Cold water leaves a chiller's upright tank from near the floor and runs to the fitter's connection on top of the cabinet. Heights are from the cabinet's top face, on the tank port's axis.

- Tank floor −237 mm; tank ceiling −69 mm.
- A collar with a 9.6 mm bore holds the pipe from −69 to −61; it is brazed there.
- Foam surrounds the pipe up to −20.
- The cabinet top has a 27 mm hole, centred 2.5 mm toward the fitter's end. It is lowered over the pipe after brazing.
- From −20 on, and so through the hole, the pipe wears a 24 mm foam sleeve. Outside, the sleeve has a 0.3 mm band round it and lies along the top. The pipe ends 246 mm from the axis, for a 3/8 in (9.5 mm) compression fitting.
- Flow 2 L/min at up to 6.9 bar, drinking water.
- The tank has no other vent, and must fill without trapping much air.
- 2,000 a year.

A single length of soft copper, 9.5 × 0.8 mm, avoids any joint between tank and fitting. It is brazed in straight so the cabinet top can pass over it, then bent by hand over a former. Its 7.9 mm bore carries 2 L/min at 0.68 m/s.

The foot stands 8 mm above the floor. The opening round it is π × 7.9 × 8 = 199 mm², four times the bore, so it does not throttle the flow.

A 1.2 mm hole, 5 mm below the ceiling, lets air out on filling and leaves about 11 mL. Its edge is 4.4 mm from the collar, clear of the braze.

The pipe arches 20 mm above the top on a 32 mm radius, then falls at 10° to lie level. A plain right-angle bend would lean 6.8 mm at the hole, and the sleeve would foul. With the arch it leans 2.3 mm, in line with the hole's offset.

The part in OpenSCAD (millimetres):

```openscad
// Dip tube. The outlet, from the tank's floor to the installer's fitting.

$fn = 96;

HEIGHT = 305;
TANK_Y = 320;
TANK_TOP = 238;
HEAD_T = 2;
WATER = [9.5, 0.8];  // 3/8 in, for compression fittings
DIP_Z = 76;
BLEED_D = 1.2;
BLEED_Z = TANK_TOP - HEAD_T - 5;
// arch above the top; fall in degrees
TAIL_R = 32;
TAIL_ARCH = 20;
TAIL_FALL = 10;
TAIL_END_Y = 74;
SLEEVE = [24, 7.25];
BAND_T = 0.3;
TAIL_Z = HEIGHT + SLEEVE[0] / 2 + BAND_T;

eps = 0.01;

d = WATER[0];
wall = WATER[1];

// A straight rod of radius r between two points of the XY plane.
module rod(from, to, r) {
    run = to - from;
    translate(from)
        rotate([0, 90, atan2(run.y, run.x)])
            cylinder(h = norm(run), r = r);
}

// A bend of radius TAIL_R about the origin, from the X axis on.
module bend(angle, r) {
    rotate_extrude(angle = angle)
        translate([TAIL_R, 0])
            circle(r = r);
}

// Up from the height start, over an arch and along the cabinet's top, which is z = 0.
// The rod has radius r and runs past both ends by over.
module tail_line(start, r, over = 0) {
    spring = TAIL_ARCH - TAIL_R;
    corner = spring + TAIL_R * tan(45 + TAIL_FALL / 2);
    level = TAIL_Z - HEIGHT;
    landing = (corner - level) / tan(TAIL_FALL);
    foot = -landing - TAIL_R * tan(TAIL_FALL / 2);  // where the level run begins
    lap = eps * [cos(TAIL_FALL), sin(TAIL_FALL)];  // straights reach into the bends

    rotate([90, 0, 90]) {
        rod([0, start - HEIGHT - over], [0, spring + eps], r);
        translate([-TAIL_R, spring])
            bend(90 + TAIL_FALL, r);
        rod([-TAIL_R * (1 + sin(TAIL_FALL)), spring + TAIL_R * cos(TAIL_FALL)] + lap,
            [foot + TAIL_R * sin(TAIL_FALL), level + TAIL_R * (1 - cos(TAIL_FALL))] - lap,
            r);
        translate([foot, level + TAIL_R])
            rotate(-90)
                bend(TAIL_FALL, r);
        rod([foot + eps, level], [TAIL_END_Y - TANK_Y - over, level], r);
    }
}

module pipe() {
    difference() {
        tail_line(DIP_Z, d / 2);
        tail_line(DIP_Z, d / 2 - wall, over = 1);
    }
}

// lets the air out from under the top head; it lies clear of the collar's braze
module bleed() {
    translate([0, -d / 2 - eps, BLEED_Z - HEIGHT])
        rotate([-90, 0, 0])
            cylinder(h = 2 * wall + eps, d = BLEED_D);
}

difference() {
    pipe();
    bleed();
}
```
